Please design the top cover of a pocket quadcopter. It hides the electronics and is the face that the customer sees, so no fastener may show on it.

Datum: middle of the body, z up from the ground, nose toward −y, millimetres. The cover rests on the frame's rim, which waves smoothly: z 30.6 at y −40, 28.8 at −28, 30.8 at 6, 29.1 at 30. There the frame is about 29.4 wide outside with a 1 mm wall, and runs from y −40 to 37. Four 1.4 x 6 screws come from below at (±8, −30) and (±10.3, 32.2), with heads seated at z 23.3 on towers that end at z 24.5. Wires beneath reach z 31.4 at 12 mm either side of the middle, and the whole aircraft must stay under z 40.

It sees drops from 1 m and is taken off for repairs. We build 50,000 a year.

A thin, light cover with a curved rim is moulding work, and ABS takes the drops and repeated screwing. The mould parts along the waving rim itself, so no parting line crosses the visible face.

The wall is 1 mm. The crown is highest near the middle, about z 35.4, and falls toward nose and tail, which leaves room for the wires and stays inside the height limit. A sunk spine 10 mm wide and 1.2 mm deep runs out at the tail; the inner face follows it, so the wall stays even.

Four slim bosses, 3.2 mm across at their ends, reach down to the towers at z 24.5. Their 1.1 mm pilots give each screw 4.8 mm of plastic, and nothing breaks through the top. Pilots that end at z 30 are deep enough for the screws, but they stop 1.3 to 1.8 mm short of the cover's inner face, and the solid 3.4 mm plug left there sinks a dimple into the visible face over each screw. The pilots therefore run up to z 31.5 in front and 30.8 behind, which still leaves at least 1 mm above them. The outside gets a fine grain, which hides the faint mark of the bosses' own walls.

The long bosses alone would let the rim wander sideways. Two small tabs on each side therefore reach 1.2 to 1.3 mm down inside the frame's wall.

CAD program (build123d, mm):

```python
"""Canopy."""

from functools import cache
from math import atan2, cos, pi, radians, sin, tan
from build123d import *

WALL = 1.0
DRAFT = 1.5
FINE_DRAFT = 0.6
SEAM_Z = 20
BELLY_Z = 8.5
LOWER_ROWS = [(BELLY_Z, 10.5, -31.5, 32.8), (9, 11.8, -33, 33.9), (10, 13.2, -34.8, 35), (12, 14.6, -37, 36), (15.5, 15.5, -39.2, 36.7), (SEAM_Z, 15.8, -40.3, 37)]
UPPER_ROWS = [LOWER_ROWS[-1], (38, 13.8, -40, 36.6)]
NOSE_START_Y = -8
NOSE_FULLNESS = 0.83
TAIL_R = 2.5
CANOPY_SEAM = [(-44, 31.6), (-40, 30.6), (-35, 29.2), (-28, 28.8), (-17, 29.6), (-5, 30.5), (6, 30.8), (18, 30.2), (30, 29.1), (40, 28.2)]
CROWN_ROWS = [(-43, 13, 26, 30.9), (-33, 14.4, 26.5, 33.1), (-23, 15.1, 27, 34.4), (-10, 15.2, 28, 35.3), (3, 15.1, 28.5, 35.6), (16, 15.2, 28, 35.2), (28, 15.3, 27.2, 34.1), (40, 15.4, 26, 32.4)]
CROWN_FULLNESS = 0.65
SPINE_HALF = 5
SPINE_DEPTH = 1.2
SPINE_FRONT_Y = -23.5
PILOT_D = 1.1
BOSS_D = 3.2
PILOT_TOP_Z = (31.5, 31.5, 30.8, 30.8)  # one for each tower; close under the crown, so that no solid plug sinks the visible face
TOWERS = [(8, -30), (-8, -30), (10.3, 32.2), (-10.3, 32.2)]
TOWER_Z = (23.3, 24.5)
CANOPY_TAB_X = (11.9, 13.5)
CANOPY_TAB_Z = 29.4
LOCATOR_Y = (-3, 9)


def level(z):
    return Plane.XY.offset(z)


def pin(at, d, z0, z1, draft=FINE_DRAFT):
    """A round boss or core pin that is d across at z0 and narrows toward z1."""
    height = abs(z1 - z0)
    plane = Plane((at[0], at[1], z0), z_dir=(0, 0, z1 - z0))
    return Solid.make_cone(d / 2, d / 2 - height * tan(radians(draft)), height, plane) if draft else Solid.make_cylinder(d / 2, height, plane)


def drafted(sketch, z0, z1, draft=DRAFT):
    """A flat outline raised from z0 to z1, narrowing on the way."""
    with BuildPart() as solid:
        with BuildSketch():
            add(sketch)
        extrude(amount=abs(z1 - z0), taper=draft)
    raised = solid.part if solid.part.center().Z * (z1 - z0) > 0 else solid.part.mirror(Plane.XY)
    return raised.moved(Pos(0, 0, z0))


def rib(x0, x1, y0, y1, z0, z1, draft=FINE_DRAFT):
    """A block that has these sizes at z0 and narrows toward z1."""
    with BuildSketch() as base:
        with Locations(((x0 + x1) / 2, (y0 + y1) / 2)):
            Rectangle(abs(x1 - x0), abs(y1 - y0))
    return drafted(base.sketch, z0, z1, draft)


def both_sides(shape):
    return [shape, shape.mirror(Plane.YZ)]


def hull_outline(half, nose, tail, corner):
    with BuildSketch() as outline:
        with BuildLine():
            bow = NOSE_START_Y + NOSE_FULLNESS * (nose - NOSE_START_Y)
            for side in (1, -1):
                Bezier((0, nose), (side * NOSE_FULLNESS * half, nose), (side * half, bow), (side * half, NOSE_START_Y))
            FilletPolyline((half, NOSE_START_Y), (half, tail), (-half, tail), (-half, NOSE_START_Y), radius=corner)
        make_face()
    return outline.sketch


@cache
def hull(upper, inset=0.0):
    """The body above or below the main seam; with an inset, the room inside it."""
    rows = UPPER_ROWS if upper else LOWER_ROWS
    with BuildPart() as solid:
        for k, (z, half, nose, tail) in enumerate(rows):
            before, after = rows[max(k - 1, 0)], rows[min(k + 1, len(rows) - 1)]
            lean = 0 if upper or z == SEAM_Z else pi / 2 if k == 0 else atan2(after[1] - before[1], after[0] - before[0])
            step = inset * max(cos(lean), 0.2)
            with BuildSketch(level(z + inset * sin(lean))):
                add(hull_outline(half - step, nose + step, tail - step, TAIL_R - step))
        loft()
    return solid.part


@cache
def crown(drop=0.0):
    """All that lies under the canopy's crown, or under a surface this far below it."""
    with BuildPart() as solid:
        for y, half, foot, top in CROWN_ROWS:
            half, top = half - drop, top - drop
            with BuildSketch(Plane.XZ.offset(-y)):
                with BuildLine():
                    for side in (1, -1):
                        Bezier((0, top), (side * CROWN_FULLNESS * half, top), (side * half, foot + CROWN_FULLNESS * (top - foot)), (side * half, foot))
                    Polyline((half, foot), (half, SEAM_Z + 1), (-half, SEAM_Z + 1), (-half, foot))
                make_face()
        loft()
    return solid.part


@cache
def under_canopy_seam(lift=0.0, reach=1):
    with BuildPart() as solid:
        with BuildSketch(Plane.YZ):
            with BuildLine():
                seam = Spline(*[(y, z + lift) for y, z in CANOPY_SEAM])
                front, back = seam @ 0 - Vector(reach, 0), seam @ 1 + Vector(reach, 0)
                Polyline(seam @ 0, front, (front.X, 0), (back.X, 0), back, seam @ 1)
            make_face()
        extrude(amount=50, both=True)
    return solid.part


def spine(inset):
    """The sunk strip along the canopy; with an inset, the bulge that it leaves inside."""
    half = SPINE_HALF + inset
    with BuildSketch() as strip:
        with BuildLine():
            front = ThreePointArc((-half, SPINE_FRONT_Y + 1 - inset), (0, SPINE_FRONT_Y - inset), (half, SPINE_FRONT_Y + 1 - inset))
            Polyline(front @ 1, (half, 39), (-half, 39), front @ 0)
        make_face()
    return drafted(strip.sketch, 36.5, 29.5).cut(crown(SPINE_DEPTH + inset))


@cache
def make_canopy():
    with BuildPart() as room:
        add(hull(True, WALL))
        add(crown(WALL), mode=Mode.INTERSECT)
        add(spine(WALL), mode=Mode.SUBTRACT)
    with BuildPart() as canopy:
        add(hull(True))
        add(crown(), mode=Mode.INTERSECT)
        add(under_canopy_seam(), mode=Mode.SUBTRACT)
        add(spine(0), mode=Mode.SUBTRACT)
        add(room.part, mode=Mode.SUBTRACT)
        add([pin(at, BOSS_D + 0.2, 34, TOWER_Z[1]) & crown(WALL / 2) for at in TOWERS])  # screw bosses; a fine grain outside hides their faint marks
        add([pin(at, PILOT_D, TOWER_Z[1], top, 0) for at, top in zip(TOWERS, PILOT_TOP_Z)], mode=Mode.SUBTRACT)
        add([tab for y in LOCATOR_Y for tab in both_sides(rib(*CANOPY_TAB_X, y - 0.5, y + 0.5, 35, CANOPY_TAB_Z) & crown(WALL / 2))])  # tabs inside the frame's rim
    return canopy.part


result = make_canopy()
```
